In a truck's hub drive, this piece brings torque from the reducer's output, at the outer end, back to the tyre; separate bearings carry the wheel's load. Distances run outward along the axle from the tread's middle. The tyre's steel flange has a bore of 134, an outer face at 37.5 and eight M6 screws on a 155 circle; the hub behind it ends at 32. The reducer's case is 116 in diameter up to 92. Its output face, at 98, takes a 1 mm shim and has six M8 threads on a 60 circle, with a pilot of 31.97 that ends at 104. Peak torque is 250 N m, both ways. The wheel steers about a vertical axis through the tread's middle, and all must stay within 126 of it. Dry floor dust; 300 a year.

The torque must get round the reducer, so the shape is a cup over it, turned from 6061-T6 and anodised.

A 133.94 spigot centres the cup in the tyre's bore and stops 1 short of the hub. Next to it a 169 flange, 6.5 thick, clamps the tyre under eight screws. The wall is 4 thick with a 120 bore, 2 clear of the reducer all round. Torsion in it is 250 N m / (2π x 62² x 4), only 2.6 MPa, so stiffness in machining sets the wall rather than strength.

The floor is 8 thick and starts at 99, on the shim. Its 32 bore sits on the output's pilot, and six 9 mm holes take the M8 screws, each passing about 1.4 kN at peak torque.

The outer face is at 107 with a diameter of 128, so its edge sweeps about 125 round the steering axis.

CAD program (OpenSCAD, mm):

```openscad
// Drive cup.

$fn = 192;

CLEAR_6 = 6.6;
CLEAR_8 = 9;
WHEEL_W = 75;
TYRE_FLANGE = 134;
OUTPUT_Z = 98;
CUP_SHIM_T = 1;  // the shim is chosen to the measured gap, so that the cup pulls on no bearing

// Drive cup: diameters and the heights where they end
START = 33;
SPIGOT_D = TYRE_FLANGE - 0.06;
SPIGOT_END = WHEEL_W / 2;
FLANGE_D = 169;
FLANGE_END = 44;
CUP_D = 128;
CUP_END = 107;
INSIDE_D = 120;
INSIDE_END = OUTPUT_Z + CUP_SHIM_T;
BORE_D = 32;
EDGE = 0.5;

// Bolt circles: radius, count, first angle
OUTPUT_BOLTS = [30, 6, 0];
HUB_BOLTS = [77.5, 8, 0];
eps = 1;


module circle_of(bolts) {
    for (k = [0 : bolts[1] - 1])
        rotate([0, 0, bolts[2] + 360 * k / bolts[1]])
            translate([bolts[0], 0, 0])
                children();
}

module hole(d) {
    translate([0, 0, START - eps])
        cylinder(d = d, h = CUP_END - START + 2 * eps);
}

// Turned outline, with a lead-in chamfer on each edge that stands out.
module half_section() {
    polygon([
        // outside, going up
        [SPIGOT_D / 2 - EDGE, START],
        [SPIGOT_D / 2, START + EDGE],
        [SPIGOT_D / 2, SPIGOT_END],
        [FLANGE_D / 2 - EDGE, SPIGOT_END],
        [FLANGE_D / 2, SPIGOT_END + EDGE],
        [FLANGE_D / 2, FLANGE_END - EDGE],
        [FLANGE_D / 2 - EDGE, FLANGE_END],
        [CUP_D / 2, FLANGE_END],
        [CUP_D / 2, CUP_END - EDGE],
        [CUP_D / 2 - EDGE, CUP_END],
        // inside, going down
        [BORE_D / 2 + EDGE, CUP_END],
        [BORE_D / 2, CUP_END - EDGE],
        [BORE_D / 2, INSIDE_END + EDGE],
        [BORE_D / 2 + EDGE, INSIDE_END],
        [INSIDE_D / 2, INSIDE_END],
        [INSIDE_D / 2, START + EDGE],
        [INSIDE_D / 2 + EDGE, START]
    ]);
}

difference() {
    rotate_extrude() half_section();
    circle_of(HUB_BOLTS) hole(CLEAR_6);
    circle_of(OUTPUT_BOLTS) hole(CLEAR_8);
}
```
